- First gear of a robot servo's train. It must hold the load by itself when power is off, at a greased friction of about 0.08.
- Datum: the motor's front face.
- Motor shaft: 2 mm, splined to 2.02 mm between 3 and 12 mm from the face.
- Mating wheel: 40 teeth, normal module 0.3, 20° pressure angle, pitch diameter 12.02 mm, right-hand helix, hard steel. Its axis crosses at 10.8 mm from the face, 8.86 mm from the worm's axis. One motor turn must move it one tooth.
- Free length: 1.7 mm (end of the motor's pilot) to 12.7 mm (a bush).
- Fitted to the motor first, it then passes through a 6.4 mm hole.
- Up to 15,000 rpm; 26 mN m and 65 N of thrust at the peak.
- 5,000 a year.

One tooth per turn means a single start, with a lead of 0.942 mm. The centre distance less the wheel's pitch radius leaves a pitch diameter of 5.7 mm. The lead angle is then 3.0°, which locks from a friction of 0.05 and leaves a margin under the expected 0.08. The outside is 6.3 mm, so it slips through the 6.4 mm hole.

The contact with a plain helical wheel is small and slides fast, so both sides must be hard. I turn the worm from 16MnCr5, chase the thread, case-harden it and polish it in a barrel. The bore is plugged in the furnace and stays soft, so the motor's spline can bite when the worm is pressed on.

At 10 mm long it covers the whole spline. Chamfers of 0.7 mm take off the thin ends of the thread, which would chip.

The part in CadQuery (millimetres):

```python
"""Worm. One start, right hand; on +X a groove is centred at each whole lead from z = 0.

z = 0 is the end toward the motor, 2.4 mm from the motor's front face; +Z points away from the motor."""

from math import radians, tan
import cadquery as cq

LEAD_IN = 0.3  # chamfers of seats
MOTOR_SHAFT_D = 2
PRESSURE_ANGLE = 20
WORM_MODULE, WORM_PITCH_D, WORM_LEAD, WORM_L = 0.3, 5.7, 0.942, 10
WORM_D, WORM_ROOT_D = WORM_PITCH_D + 2 * WORM_MODULE, WORM_PITCH_D - 2.5 * WORM_MODULE  # passes the pilot hole
WORM_GROOVE, WORM_CHAMFER = 0.22, 0.7  # the groove's width at its root; the chamfers take off the thread's feather ends


def slope(height, angle):
    return height * tan(radians(angle))


def sleeve(outer_d, bore_d, length, edge, mouth):
    """A bored blank, standing on z = 0, with its edges and both mouths chamfered."""
    r, b = outer_d / 2, bore_d / 2
    rim = [(r - edge, 0), (r, edge), (r, length - edge), (r - edge, length)]
    return (
        cq.Workplane("XZ")
        .polyline([(b, mouth), (b + mouth, 0), *rim, (b + mouth, length), (b, length - mouth)])
        .close()
        .revolve(360, (0, 0, 0), (0, 1, 0))
    )


root, over = WORM_ROOT_D / 2, WORM_D / 2 + 0.1
wide = WORM_GROOVE / 2 + slope(over - root, PRESSURE_ANGLE)
helix = cq.Wire.makeHelix(WORM_LEAD, WORM_LEAD, WORM_PITCH_D / 2)
groove = (
    cq.Workplane("XZ")
    .polyline([(root, -WORM_GROOVE / 2), (over, -wide), (over, wide), (root, WORM_GROOVE / 2)])
    .close()
    .sweep(cq.Workplane(obj=helix), isFrenet=True)
)

worm = sleeve(WORM_D, MOTOR_SHAFT_D, WORM_L, edge=WORM_CHAMFER, mouth=LEAD_IN).rotate((0, 0, 0), (0, 0, 1), 45)
for turn in range(-1, int(WORM_L / WORM_LEAD) + 2):
    worm = worm.cut(groove.translate((0, 0, turn * WORM_LEAD)))

result = worm
```
